- The end piece of a hoist chain, from which a glass lifter hangs and turns.
- Datum: centre of its underside.
- Chain: 4 × 12 mm links, 13 mm wide, entering from above. The last link hangs on a hardened pin, 4.76 mm in diameter and 28.6 mm long, which must come out for service.
- Swivel: a 12 mm shank enters from below through a guide sleeve with a 16 mm press-fit spigot, 6.5 mm long. Inside the block it carries a thrust bearing (26 mm across, 9 mm high) and a castle nut, 15 mm high. Both must go in before the shank.
- A flat cover closes the front.
- Load: 3.3 kN.
- Used indoors; 60 a year.

Everything the lifter carries passes through this block, so it is milled from solid, pre-hardened 42CrMo4 with no weld in the load path. It measures 46 × 32 × 50 mm.

Bearing and nut have to enter sideways, so a 35 × 25 mm pocket opens at the front. Its height leaves 1 mm over their 24 mm, and its 29.5 mm depth puts the bearing on the centre line. The bearing rests on a 7 mm floor with the sleeve's 16 mm bore in it. Taken as a simple beam between the middles of the side walls, the floor reaches about 180 MPa.

On top, a 19 × 5 mm slot takes the last link upright. The chain pin's hole is blind, so the pin cannot leave at the back, and the cover keeps it in at the front. A 3 mm hole runs on through the back wall for a punch to drive the pin out.

Two M4 threads take the cover's screws. The lower side edges are chamfered by 6 mm.

CAD program (CadQuery, mm):

```python
"""Chain block."""

import cadquery as cq

PITCH = {4: 0.7}
BLOCK_SIZE = (46, 32, 50)
BLOCK_FLOOR = 7
BLOCK_ROOM = (35, 25)
BRAKE_SPIGOT = 16
THRUST_D = 26
CHAIN_PIN_D, CHAIN_PIN_L, CHAIN_PIN_HOLE, CHAIN_PIN_Z = 4.76, 28.6, 4.8, 43  # 3/16 x 1 1/8 inch
LID_SCREW = (18, 40)
LINK_RECESS = (10, 2)
LINK_D = 4
LINK_W = 13


def blind_thread(body, plane, points, d, depth):
    """Tapped holes, with their tap drill two pitches deeper."""
    body = body.copyWorkplane(plane).pushPoints(points).hole(d, depth)
    drill = round(d - PITCH[d], 1)
    return body.copyWorkplane(plane).pushPoints(points).hole(drill, depth + 2 * PITCH[d])


width, depth, height = BLOCK_SIZE
front = cq.Workplane("XZ", origin=(0, -depth / 2, 0))
top = cq.Workplane("XY", origin=(0, 0, height))

# room for the thrust bearing and its nut
room = (
    cq.Workplane("XY")
    .box(BLOCK_ROOM[0], depth / 2 + THRUST_D / 2 + 0.5, BLOCK_ROOM[1], centered=(True, False, False))
    .edges("|Y")
    .fillet(4.3)
    .translate((0, -depth / 2, BLOCK_FLOOR))
)

part = (
    cq.Workplane("XY")
    .box(width, depth, height, centered=(True, True, False))
    .edges("|Y and <Z")
    .chamfer(6)
    .cut(room)
    .cut(cq.Workplane("XY").circle(BRAKE_SPIGOT / 2).extrude(BLOCK_FLOOR + 1))
    # takes the last link
    .copyWorkplane(top)
    .slot2D(LINK_W + 6, LINK_D + 1)
    .cutBlind(CHAIN_PIN_Z - CHAIN_PIN_D / 2 - LINK_D - 0.1 - height)
    .copyWorkplane(top)
    .circle(LINK_RECESS[0] / 2)
    .cutBlind(-LINK_RECESS[1])
    .copyWorkplane(front)
    .pushPoints([(0, CHAIN_PIN_Z)])
    .hole(CHAIN_PIN_HOLE, CHAIN_PIN_L + 0.4)
    # a punch drives the pin out through it
    .copyWorkplane(front)
    .pushPoints([(0, CHAIN_PIN_Z)])
    .hole(3, depth)
)
part = blind_thread(part, front, [(side * LID_SCREW[0], LID_SCREW[1]) for side in (-1, 1)], 4, 8)

result = part
```
